The cutting crown of a dredging head needs a hub that joins its arms to the drive shaft. The datum is the face of a collar on the shaft, against which the hub sits; distances run toward the nose.

- The shaft is 40 mm thick and ends at 73 mm. Its key is 12 mm wide and 63 mm long, and stands 3 mm proud.
- A disc of 56 mm diameter and 6 mm thickness, with an M12 hexagon screw whose head is 7.5 mm high, holds the hub on. It must clamp the hub, not the shaft's end, and be shielded from stones.
- Four steel arms, 16 mm thick, are welded on. Their ends lie 40 mm from the axis, between 33 and 88 mm.
- Peak torque is 560 N m, both ways; side load is 2,500 N.
- The crown comes off for repair.
- 20 a year, in abrasive sludge.

The arms' ends fix an outside diameter of 80 mm, and a length of 90 mm gives them their full weld. It is turned from thick S355 tube, which welds to the arms without trouble.

The 40 mm seat is 74 mm long, 1 mm more than the shaft. So the disc bears on the hub and draws it against the collar. In front of the seat is a recess of 58 mm diameter and 16 mm depth. Disc and screw head take 13.5 mm, so they lie 2.5 mm below the nose, and 11 mm of wall shields them from the side.

The keyway is broached right through, 12.04 mm wide and 23.3 mm from the axis. At 560 N m the key pushes with 28 kN on about 51 x 3 mm of flank, or 183 MPa, which S355 bears. The bore is finished after the arms are welded on, because their heat draws it out of round.

The model, in build123d:

```python
"""Crown hub. z runs along the shaft, away from the nose: the collar's face lies at z = -160, the nose at z = -250."""

import math
from build123d import *

KEY_PLAY = 0.04
CROWN_SEAT = 40
CROWN_KEY = (12, 8, 63)
HUB_KEYWAY = 23.3
CROWN_HUB_D, CROWN_HUB, HUB_RECESS = 80, (-250, -160), (58, 16)  # the keeper and its bolt lie sunk in the hub


def outline(points):
    """The face inside corners (x, y), or (x, y, radius) where they are rounded."""
    spots, runs = [Vector(*p[:2]) for p in points], []
    for k, corner in enumerate(spots):
        radius = points[k][2] if len(points[k]) > 2 else 0
        back, on = (spots[k - 1] - corner).normalized(), (spots[(k + 1) % len(spots)] - corner).normalized()
        half = math.radians(back.get_angle(on)) / 2
        reach = radius / math.tan(half) if radius else 0
        runs.append((corner + back * reach, corner + (back + on).normalized() * (radius / math.sin(half) - radius) if radius else None, corner + on * reach))
    return closed(runs)


def closed(runs):
    """Joins arcs (start, middle, end) and corners (point, None, point) by straight lines into a face that looks up."""
    edges = []
    for (start, middle, end), following in zip(runs, runs[1:] + runs[:1]):
        if middle is not None:
            edges.append(Edge.make_three_point_arc(start, middle, end))
        if (following[0] - end).length > 1e-6:
            edges.append(Edge.make_line(end, following[0]))
    face = Face(Wire(edges))
    return face if face.normal_at().Z > 0 else -face


def turned(*profile):
    """A piece turned about z from corners (diameter, z), or (diameter, z, chamfer)."""
    spots, points = [Vector(p[0] / 2, p[1]) for p in profile], []
    for k, corner in enumerate(spots):
        beside = (spots[k - 1], spots[(k + 1) % len(spots)])
        points += [corner + (p - corner).normalized() * profile[k][2] for p in beside] if len(profile[k]) > 2 else [corner]
    with BuildPart() as round_piece:
        with BuildSketch(Plane.XZ):
            add(outline([(p.X, p.Y) for p in points]))
        revolve(axis=Axis.Z)
    return round_piece.part


HUB_FLOOR = CROWN_HUB[0] + HUB_RECESS[1]

with BuildPart() as hub:
    add(turned((HUB_RECESS[0], CROWN_HUB[0], 1), (CROWN_HUB_D, CROWN_HUB[0], 1), (CROWN_HUB_D, CROWN_HUB[1], 1), (CROWN_SEAT, CROWN_HUB[1], 0.5), (CROWN_SEAT, HUB_FLOOR), (HUB_RECESS[0], HUB_FLOOR)))
    with Locations((0, 0, CROWN_HUB[0])):
        Box(HUB_KEYWAY, CROWN_KEY[0] + KEY_PLAY, CROWN_HUB[1] - CROWN_HUB[0], align=(Align.MIN, Align.CENTER, Align.MIN), mode=Mode.SUBTRACT)

result = hub.part
```
